A remote-controlled slope mower of 34 kN needs the rear one of two equal roll-over hoops, which share its weight if it lands on its roof. The hoop stands on two level deck plates, its legs centred 480 mm left and right of the middle, and the plates close off its ends. From the decks, flat tie bars run 360 mm up the front of each leg, and a level roof plate 680 mm long rests across the top, 515 mm above the decks. It lives outdoors; 80 are needed a year.

Half the machine's weight is 17 kN. I bend the hoop from one S355 tube, 60.3 × 6 mm, so there is no weld at the corners. With 17 kN at mid-span and no help from the legs, the bending stress is 17,000 × 960 / 4 / 12,660 = 322 MPa, still below yield; the stiff corners lower it.

The bends have a centreline radius of 125 mm. That leaves 710 mm of straight crown for the 680 mm roof plate, and legs that are straight for exactly the 360 mm of the tie bars.

Welding both ends shut would trap hot air, so each leg has a vent hole tapped M10 in its outer wall, 88 mm above the deck. A screw closes it afterwards against rain.

The model, in CadQuery:

```python
"""Rear hoop. A screw on each side closes the vent hole that its welding needs."""

import cadquery as cq

SIDES = (-1, 1)
DECK_Z = 600
HOOP_Y = 480
HOOP_TOP = 1085
HOOP_D = 60.3
HOOP_WALL = 6
HOOP_R = 125
HOOP_SCREW_Z = 688
CROSS = "YZ"


def make_hoop():
    path = (
        cq.Workplane(CROSS)
        .moveTo(-HOOP_Y, DECK_Z)
        .lineTo(-HOOP_Y, HOOP_TOP - HOOP_R)
        .tangentArcPoint((HOOP_R, HOOP_R))
        .lineTo(HOOP_Y - HOOP_R, HOOP_TOP)
        .tangentArcPoint((HOOP_R, -HOOP_R))
        .lineTo(HOOP_Y, DECK_Z)
    )
    return (
        cq.Workplane("XY", origin=(0, -HOOP_Y, DECK_Z))
        .circle(HOOP_D / 2)
        .circle(HOOP_D / 2 - HOOP_WALL)
        .sweep(path)
    )


part = make_hoop()
for s in SIDES:
    part = part.cut(
        cq.Workplane("XZ", origin=(0, s * HOOP_Y, HOOP_SCREW_Z)).circle(10 / 2).extrude(-s * HOOP_D)
    )

result = part
```
